We hang two aluminium rails from a hospital ceiling, and their sawn ends need closing against dust and fingers. Please design the closure; 240 a year.

Datum: middle of the rail's underside, x to the outer side, z up. The rail is 60 wide and 105 high. Its inner side is flat at x = -30. Its outer side is hollowed through (30, 12), (27, 32), (26, 50), (27, 68) and (30, 88). A 12 x 12 mm notch for a rack runs along the lower inner corner, and a 17 mm trolley slot along the middle of the underside; both should be covered too.

Metal to fix into: the lower lip, x 8.5 to 30 and z 0 to 20; and the inner wall, x -30 to -18 and z 72 to 95. Both can be tapped M4.

Nothing pushes on the closure in use. It is seen from below and wiped with disinfectant. It must not stand out past the rail's sides.

With no load to carry, a flat plate is enough. I laser-cut it from 3 mm DC01 sheet and paint it to suit the rail. At 240 a year the hollowed outline needs no tool.

The outline follows the rail's outer shape, but runs straight down to the lower inner corner, so it covers the rack notch as well as the trolley slot. It lies 1 mm inside the rail's all round. A plate of exactly the rail's size misses the brief: 0.25 mm of play in the screw holes and about 0.1 mm of paint can put an edge 0.35 mm past the rail's side, before the extrusion's own tolerance. The 1 mm leaves 0.65 mm for that. It also bares the lowest 1 mm of notch and slot, which is too narrow for a finger; both are open from below in any case.

Two M4 screws hold it, through 4.5 mm holes. One is at x = 19, z = 10, near the middle of the lower lip and 10.5 mm from the slot. The other is at x = -24.5, z = 85, in the 12 mm inner wall. They sit almost diagonally, which stops the plate from turning. Since the plate is flat and its holes are plain, one piece serves every rail end, turned round where needed.

The model, in FreeCAD:

```python
"""Rail cap."""

import FreeCAD as App
import Part
from FreeCAD import Vector

Y = Vector(0, 1, 0)
CLEAR = {3: 3.4, 4: 4.5, 5: 5.5, 6: 6.6, 8: 9, 10: 11, 12: 13.5, 16: 17.5}
RAIL_W = 60
RAIL_H = 105
CAP_T = 3
CAP_INSET = 1  # keeps the cap within the rail's sides, for all the play of its screws and its paint

CAP_HOLES = [(19, 10), (-24.5, 85)]


def rail_outline(inset=0):
    """The rail seen from its end, x outward: the outer face is hollowed. With inset, it is smaller all round."""
    w = RAIL_W / 2 - inset
    return [(w, inset), (w, 12), (w - 3, 32), (w - 4, 50), (w - 3, 68), (w, 88), (w, RAIL_H - inset), (-w, RAIL_H - inset)]


def make_rail_cap():
    outline = [*rail_outline(CAP_INSET), (CAP_INSET - RAIL_W / 2, CAP_INSET)]
    points = [Vector(x, -CAP_T / 2, z) for x, z in outline]
    part = Part.Face(Part.makePolygon(points + points[:1])).extrude(Y * CAP_T)
    holes = [Part.makeCylinder(CLEAR[4] / 2, 2 * CAP_T, Vector(x, -CAP_T, z), Y) for x, z in CAP_HOLES]
    return part.cut(holes)


result = make_rail_cap()
Part.show(result)
```
